A joystick hangs from a cabinet panel by this part, which lies flat against the panel's underside. The panel has a 24 mm hole on the stick's axis and four M4 studs round it, on either 41 x 84 mm or 47 x 78 mm, and both patterns must fit. Two more M4 panel screws pass through the plate at opposite corners of a 20 x 85 mm rectangle round the axis, the lower right and the upper left as seen from above with the long side upright. Below, the joystick's body is held by four M4 countersunk screws on a 50 mm square, whose 8 mm heads (JIS B 1111) run on into countersinks in the body and may not stand proud, and its central cup, 19 mm across, must stay open from above for assembly. A player leaning on the stick pulls the body down with 300 N; the room under the panel is 120 mm square, the air is that of an arcade, and 60,000 are needed a year.

The two stud patterns differ by 6 mm in each direction, one growing as the other shrinks. Four slots at 45 degrees, 10.5 x 5.5 mm, therefore cover both. The plate is 65 x 97 mm, which leaves about 3.5 mm of metal beyond the slots.

It is DC01 sheet, 1.52 mm thick, pierced and blanked in a progressive die, then zinc plated. With the studs at 84 mm, the 300 N would bend it by 150 x 17 = 2550 N·mm all the way between the body's screws, if its ends could tip. Beside the opening only 37 mm of width is left, so the stress there would be 179 MPa, over the 140 at which soft sheet may yield. But the ends run 6.5 mm past the studs, and with the nuts tight the panel keeps them flat. That moves 2550 x 67 / 84 = 2034 N·mm to the studs, where 46 mm of width is left: 115 MPa. The other 516 N·mm make 36 MPa beside the opening. At 1.2 mm the stress at the studs would be about 184. The countersinks are 8.4 mm wide and leave a 0.4 mm land. The 28 mm opening clears the cup and the panel's hole. Two 5 mm holes near the ends take the two further panel screws.

The model, in CadQuery:

```python
"""Mounting plate."""

import cadquery as cq

SHEET = 1.52                # 16 gauge
PLATE_W, PLATE_L, PLATE_R = 65, 97, 3
SLOT_X, SLOT_Y, SLOT_L, SLOT_W, SLOT_ANGLE = 22, 40.5, 10.5, 5.5, 45
HOLE_X, HOLE_Y, HOLE_D = 10, 42.5, 5
OPENING_D = 28
SCREW_PITCH, PLATE_SINK_D, PLATE_SINK_HOLE = 50, 8.4, 6.2
SLOTS = [((x * SLOT_X, y * SLOT_Y), -x * y * SLOT_ANGLE) for x in (-1, 1) for y in (-1, 1)]
HOLES = [(HOLE_X, -HOLE_Y), (-HOLE_X, HOLE_Y)]

plate = (
    cq.Workplane("XY")
    .rect(PLATE_W, PLATE_L)
    .extrude(SHEET)
    .edges("|Z")
    .fillet(PLATE_R)
    .faces(">Z")
    .workplane(origin=(0, 0, SHEET))
    .hole(OPENING_D)
    .pushPoints(HOLES)
    .hole(HOLE_D)
    .rarray(SCREW_PITCH, SCREW_PITCH, 2, 2)
    .cskHole(PLATE_SINK_HOLE, PLATE_SINK_D, 90)
)

for centre, angle in SLOTS:
    slot = cq.Workplane("XY").center(*centre).slot2D(SLOT_L, SLOT_W, angle).extrude(SHEET)
    plate = plate.cut(slot)

result = plate
```
